Two metal pins on the roof of a robotic mower tell it that it is raining: water between them closes a 3.3 V circuit. Please design the pin.

It sits in a plastic holder with two 2.96 mm holes, 9 mm apart and 6.4 mm long. Take the holder's top face as zero. The mower's surface lies 0.6 mm above it, and the metal may stand up to 2 mm above that surface. The bare edges of the two pins should be 3 to 5 mm apart, so that rain bridges them easily. Under the holder, a push-on sleeve for a 3 mm pin needs at least 4 mm of bare metal; the room there ends 15 mm below zero.

Fingers will press on it, and it stays wet under voltage for years. We need 40,000 a year.

Wet metal under voltage corrodes, so the pin is stainless steel 304. That alone won't last for years: a steady 3.3 V breaks down the film that protects the positive pin, and each 0.01 mA that flows all year can dissolve 0.09 g, a tenth of the pin. The controller must therefore apply the voltage only in short pulses, such as 0.1 s in every 10 s, which cuts the loss to a hundredth. At 40,000 a year the pin is headed from wire. The 5 x 2 mm head takes under 6 mm of the 3 mm wire, less than twice its diameter, so one blow forms it.

With 9 mm between centres, 5 mm heads leave a 4 mm gap for the water to bridge. The head lies on the holder, so a pressing finger can't push the pin through, and it stands 1.4 mm above the mower's surface. Its upper edge is rounded with 0.8 mm.

The 3 mm shank is 0.04 mm larger than the hole and is pressed in, with a short taper at the tip to start it. At 11 mm long it stands 4.6 mm out of the holder for the sleeve.

The model, in CadQuery:

```python
"""Rain electrode."""

import cadquery as cq

ELECTRODE_HEAD = (5, 2)
ELECTRODE_D, ELECTRODE_L = 3, 11

r, (d, h) = ELECTRODE_D / 2, ELECTRODE_HEAD
result = (
    cq.Workplane("XZ")
    .polyline([(0, -ELECTRODE_L), (r - 0.3, -ELECTRODE_L), (r, 0.5 - ELECTRODE_L), (r, 0), (d / 2, 0), (d / 2, h), (0, h)])
    .close()
    .revolve(360, (0, 0), (0, 1))
    .faces(">Z")
    .edges("%CIRCLE")
    .fillet(0.8)
)
```
